Two all-moving fins steer a small drone in its propellers' slipstream, each turned 35° either way by a servo that can hold 1.5 N m. Taking z outward from the body's axis and x forward from the fin's spindle, the fin stands at z 95 on a spacer round a 6 mm spindle, which ends at z 128, has a flat 2.1 mm from its centre above z 97 and is tapped M3 across at z 109; it must clear a bearing tower that reaches z 89 and narrows from x +20 and −18 at its foot to ±9 at its top, a probe tube at z 68 ahead of x +13, and the body's skin at z 60. At 150 km/h and full swing it carries 45 N, centred at z 142, its tip may reach z 240, and 100 a year fly in all weathers.

Servo torque decides where the spindle goes. It lies 48 mm behind the leading edge of a 222 mm chord, at 22%. With the force 20 mm behind it, the servo holds 45 × 0.02 = 0.9 N m of its 1.5.

The tip is at z 213, with a chord of 160 mm. The root is stepped round tower and probe, and behind them comes down to z 64.5 to win back area.

PA12 powder printing allows a hollow fin with a 1.2 mm skin, 12.4 mm thick at most. Its four cells are open at the root, where the powder runs out.

A D-shaped socket takes the spindle's flat, so torque doesn't rest on the M3 cross screw. Beside it runs a channel for a 4 mm carbon rod as far as z 140. Past the spindle's end the rod takes under a tenth of the bending: its stiffness is 130,000 × 12.6 N mm², or 1.6 N m², against some 1,700 × 12,800 N mm², or 22 N m², for the printed section. The PA12 carries the rest easily: even with all 45 N at the tip, 85 mm further out, it sees about 2 MPa. So the rod and its channel, still drawn here, can be left out.

The part in FreeCAD (millimetres):

```python
"""Forward fin."""

import math
import FreeCAD as App
import Part
from FreeCAD import Vector

PLAY = 0.2
CLEAR_M3 = 3.4
SPOT_D = 6.2
FIN_LEAD = 48  # leading edge ahead of the spindle
FIN_ROWS = [(64.5, 222, 12), (142, 222, 12), (213, 160, 9)]  # distance from the axis, chord, thickness
FIN_STEP = [(60, 60), (60, 88), (18, 88), (8, 95), (-30, 95), (-38, 82), (-48, 82), (-47, 60)]  # cut round the bracket
FIN_SCREW_Z, FIN_SCREW_SEAT, FIN_EDGE, FIN_SKIN = 109, 4.6, 1.2, 1.2
FIN_CELLS = [(0.03, 0.16), (0.31, 0.38), (0.44, 0.58), (0.59, 0.73)]  # hollows, as parts of the chord
SPAR_X, SPAR_D, SPAR_Z = -9.5, 4, (95, 140)
SPINDLE_D, SPINDLE_Z, SPINDLE_FLAT, SPINDLE_FLAT_Z = 6, (48.5, 128), 2.1, 97


def pair(span):
    return (-span / 2, span / 2)


def slab(x, y, z):
    """A box between pairs of coordinates."""
    return Part.makeBox(abs(x[1] - x[0]), abs(y[1] - y[0]), abs(z[1] - z[0]), Vector(min(x), min(y), min(z)))


def post(at, d, z):
    """A cylinder along the z of a place, between two heights."""
    cylinder = Part.makeCylinder(d / 2, abs(z[1] - z[0]), Vector(0, 0, min(z)))
    return cylinder.transformed(at.toMatrix())


def plate(outline, thickness):
    """An outline (x, z), extruded to both sides of the XZ plane."""
    points = [Vector(x, -thickness / 2, z) for x, z in outline]
    face = Part.Face(Part.makePolygon(points + points[:1]))
    return face.extrude(Vector(0, thickness, 0))


def half_thickness(u, thickness):
    """Symmetric four-digit aerofoil with a blunt trailing edge, at part u of the chord."""
    return 5 * thickness * (0.2969 * math.sqrt(u) - 0.126 * u - 0.3516 * u ** 2 + 0.2843 * u ** 3 - 0.1036 * u ** 4) + u * FIN_EDGE / 2


stations = [(1 - math.cos(k * math.pi / 10)) / 2 for k in range(11)]
(root, *_), (tip, *_) = FIN_ROWS[0], FIN_ROWS[-1]

sections = []
for z, chord, thickness in FIN_ROWS:
    side = [(FIN_LEAD - u * chord, half_thickness(u, thickness)) for u in stations]
    points = [Vector(x, y, z) for x, y in side[::-1] + [(x, -y) for x, y in side[1:]]]
    foil = Part.BSplineCurve()
    foil.interpolate(points)
    sections.append(Part.Wire([foil.toShape(), Part.LineSegment(points[-1], points[0]).toShape()]))
fin = Part.makeLoft(sections, True, True)

for u0, u1 in FIN_CELLS:  # open at the root, where the powder runs out
    sections = []
    for z, chord, thickness in FIN_ROWS:
        height = {root: root - 1, tip: tip - 2}.get(z, z)
        side = [(FIN_LEAD - u * chord, half_thickness(u, thickness) - FIN_SKIN) for u in (u0, (2 * u0 + u1) / 3, u1)]
        points = [Vector(x, y, height) for x, y in side + [(x, -y) for x, y in reversed(side)]]
        sections.append(Part.makePolygon(points + points[:1]))
    fin = fin.cut(Part.makeLoft(sections, True, True))

fin = fin.cut(plate(FIN_STEP, 20))

# D-shaped socket for the spindle, and the channel of the carbon spar
socket = post(App.Placement(), SPINDLE_D + PLAY, (SPAR_Z[0], SPINDLE_Z[1] + 1))
flat = slab(pair(SPINDLE_D), (-SPINDLE_FLAT - PLAY / 2, -SPINDLE_D / 2 - PLAY), (SPINDLE_FLAT_Z + 1, SPINDLE_Z[1] + 1))
fin = fin.cut(socket.cut(flat))
fin = fin.cut(post(App.Placement(Vector(SPAR_X, 0, 0), App.Rotation()), SPAR_D + 0.3, SPAR_Z))

seat = App.Placement(Vector(0, 0, FIN_SCREW_Z), App.Rotation(Vector(1, 0, 0), 90))
fin = fin.cut(post(seat, CLEAR_M3, (-4.5, 8)))
fin = fin.cut(post(seat, SPOT_D, (FIN_SCREW_SEAT, 8)))

result = fin
Part.show(result)
```
